Design the lower centre plate of a camera quadcopter. Datum: craft centre, x across, y rearward, mm.

Above it:
- Eight arm root blocks, M3 threads at (±82.2, ±24.3), (±86.5, ±30.1), (±24.3, ±82.2), (±30.1, ±86.5). Each block pulls outward with 200 N.
- Flight stack, M3 on a 30.5 square at the centre.
- Circuit board, M3 at (±29, 35) and (±29, 57).
- Posts, M3 at (±12, -93) and (±15, 96).

Below it:
- Rails, M3 at x ±53.5, y -31, 3 and 37.
- Pack plugs at (±54, 74.5): body 10.4 x 21.6, flange 16 x 42, M3 at 32 pitch, all lengthwise.
- An 80 mm wide pack on a 20 mm strap across y = 0.

A 3.5 mm driver must pass at (±27, -71), (±27, -7), (±27, 21) and (±15.5, -73). Vent the bay at y ±50. Unfused 34 V joints lie close above. Outdoor use; 300 a year.

The plate ties the arm roots together and must not conduct beside unfused joints, so it is phenolic laminate, routed from 4 mm sheet. A block's 200 N goes through two screws. Below the countersink each bears on 2.2 x 3 mm of laminate, about 15 MPa.

The outline, about 204 x 204 mm, has lobes under the root blocks and is cut in between them, where nothing is fixed. At the rear its edge runs just outside the plug flanges.

The pack needs a flat belly, so the block, stack and board screws are countersunk from below. The rail screws go in from above and are countersunk there. Two slots of 22 x 3 mm at x ±46 take the strap and leave 89 mm between them for the pack.

The plug windows have 0.2 mm of play all round. Beside them, 4.2 mm holes take press nuts. Groups of three slots vent the bay at y ±50, but only with the pack off: they lie within 9 mm of the centreline, and a centred pack 120 mm long or more covers them all. So a further slot of 10 x 3 mm, set crosswise, at each of (±52, ±50) vents the bay with the pack on. These four start 7 mm outside the pack and are clear of the rails. The rear two pass 2 mm ahead of the plug flanges, and the front two leave 2.3 mm of laminate to the plate's edge, where nothing is fixed.

CAD program (CadQuery, mm):

```python
"""Bottom plate."""

import cadquery as cq

PLATE_T = 4
M3_CLEAR = 3.2
M3_SINK = 6.8
PRESS_NUT_HOLE = 4.2
DRIVER_HOLE = 4  # in the belly, under the camera mount's screws
ARMS = (-45, -135, 45, 135)  # front left, front right, rear left, rear right
TOE = 8  # each truss leans in on its arm's diagonal
TRUSS_INNER = 54
BLOCK_AT = 72.5
BLOCK_T = 6
BLOCK_PITCH = 7.2
BLOCK_HOLES = (-BLOCK_PITCH / 2, BLOCK_PITCH / 2)
CUTTER_R = 1.7
PLATE_FRONT = -101
PLATE_SIDE = ((43.5, PLATE_FRONT, 6), (39.5, -72, 12), (72, -38.5, 12), (101.5, -44.5, 5), (102.5, -28, 20), (85.5, 0, 8),
              (102.5, 28, 20), (102, 42, 5))
PLATE_TAIL = ((30, 104, 20), (0, 99.5, 60))
BOTTOM_OUTLINE = (*PLATE_SIDE, (62.5, 35.5, 12), (62.5, 96, 2), (45, 96, 6), *PLATE_TAIL)
STACK_PITCH = 30.5  # the pattern of the buyer's 4-in-1 speed controller and flight controller, together 20 mm high
VENT_AT = 50
SLOT_W = 3
BELLY_SLOTS = (*((x, y, length) for y in (-VENT_AT, VENT_AT) for x, length in ((-7.5, 12), (0, 20), (7.5, 12))),
               *((s * 46, 0, 22) for s in (1, -1)),  # for 20 mm straps
               *((s * x, e * y, 7) for s in (1, -1) for e in (1, -1) for x, y in ((38, 5), (23, 15))))
SIDE_VENT_X, SIDE_VENT_L = 52, 10  # crosswise, beside the pack, which covers the vents at the centreline
NOSE_POST = (12, -93)
TAIL_POST = (15, 96)
RAIL_X = 53.5
RAIL_Y = 3
RAIL_PITCH = 34
RAIL_HOLES = (-RAIL_PITCH, 0, RAIL_PITCH)
XT90_AT = (54, 74.5)
XT90_BODY = (10.4, 21.6, 14)
XT90_HOLES = 32
PLUG_PLAY = 0.2
BOARD_Y = 52
BOARD_HOLES = [(s * 29, y) for s in (1, -1) for y in (-17, 5)]
MOUNT_HALF, CHEEK_T = 29.4, 4.8
CHEEK_SCREWS = (-71, -7, 21)
BRACKET_POST = (15.5, -73)


def both(points):
    """A left half of an outline, closed by its mirror image."""
    return [*points, *((-p[0], *p[1:]) for p in reversed(points) if p[0])]


def pair(x, *rest):
    return [(x, *rest), (-x, *rest)]


def square(pitch, y=0):
    return [(i * pitch / 2, y + j * pitch / 2) for i in (1, -1) for j in (1, -1)]


def outline(corners, thickness):
    """A plate from corners (x, y, radius)."""
    body = cq.Workplane("XY").polyline([c[:2] for c in corners]).close().extrude(thickness)
    for x, y, radius in corners:
        body = body.edges(cq.selectors.NearestToPointSelector((x, y, thickness / 2))).fillet(radius)
    return body


def truss_frame(arm, side):
    """x along a truss, y to its left. side: 1 for the arm's left truss, -1 for its right."""
    return cq.Location((0, 0, 0), (0, 0, 1), arm - side * TOE)


TRUSSES = [(arm, side) for arm in ARMS for side in (1, -1)]
BLOCK_SCREWS = [(truss_frame(arm, side) * cq.Location((BLOCK_AT + d, side * (TRUSS_INNER - BLOCK_T / 2), 0))).toTuple()[0][:2]
                for arm, side in TRUSSES for d in BLOCK_HOLES]
RAIL_SCREWS = [p for d in RAIL_HOLES for p in pair(RAIL_X, RAIL_Y + d)]
XT90_SCREWS = [p for e in (1, -1) for p in pair(XT90_AT[0], XT90_AT[1] + e * XT90_HOLES / 2)]
CHEEK_HOLES = [p for y in CHEEK_SCREWS for p in pair(MOUNT_HALF - CHEEK_T / 2, y)]
BOARD_SCREWS = [(x, BOARD_Y + y) for x, y in BOARD_HOLES]
BOTTOM_SUNK = [*BLOCK_SCREWS, *square(STACK_PITCH), *BOARD_SCREWS]
BOTTOM_HOLES = {M3_CLEAR: [*pair(*NOSE_POST), *pair(*TAIL_POST)], PRESS_NUT_HOLE: XT90_SCREWS,
                DRIVER_HOLE: [*CHEEK_HOLES, *pair(*BRACKET_POST)]}


def make_bottom_plate():
    openings = cq.Workplane("XY")
    for x, y, length in BELLY_SLOTS:
        openings = openings.moveTo(x, y).slot2D(length, SLOT_W, 90)
    openings = openings.pushPoints([*pair(SIDE_VENT_X, -VENT_AT), *pair(SIDE_VENT_X, VENT_AT)]).slot2D(SIDE_VENT_L, SLOT_W)
    for d, places in BOTTOM_HOLES.items():
        openings = openings.pushPoints(places).circle(d / 2)
    openings = openings.extrude(PLATE_T)

    plugs = (
        cq.Workplane("XY")
        .pushPoints(pair(*XT90_AT))
        .rect(XT90_BODY[0] + 2 * PLUG_PLAY, XT90_BODY[1] + 2 * PLUG_PLAY)
        .extrude(PLATE_T)
        .edges("|Z")
        .fillet(CUTTER_R)
    )

    return (
        outline(both(BOTTOM_OUTLINE), PLATE_T)
        .cut(openings)
        .cut(plugs)
        .faces(">Z")
        .workplane(origin=(0, 0, PLATE_T))
        .pushPoints(RAIL_SCREWS)
        .cskHole(M3_CLEAR, M3_SINK, 90)
        .faces("<Z")
        .workplane(origin=(0, 0, 0))
        .pushPoints([(x, -y) for x, y in BOTTOM_SUNK])  # y is flipped, seen from below
        .cskHole(M3_CLEAR, M3_SINK, 90)
    )


result = make_bottom_plate()
```
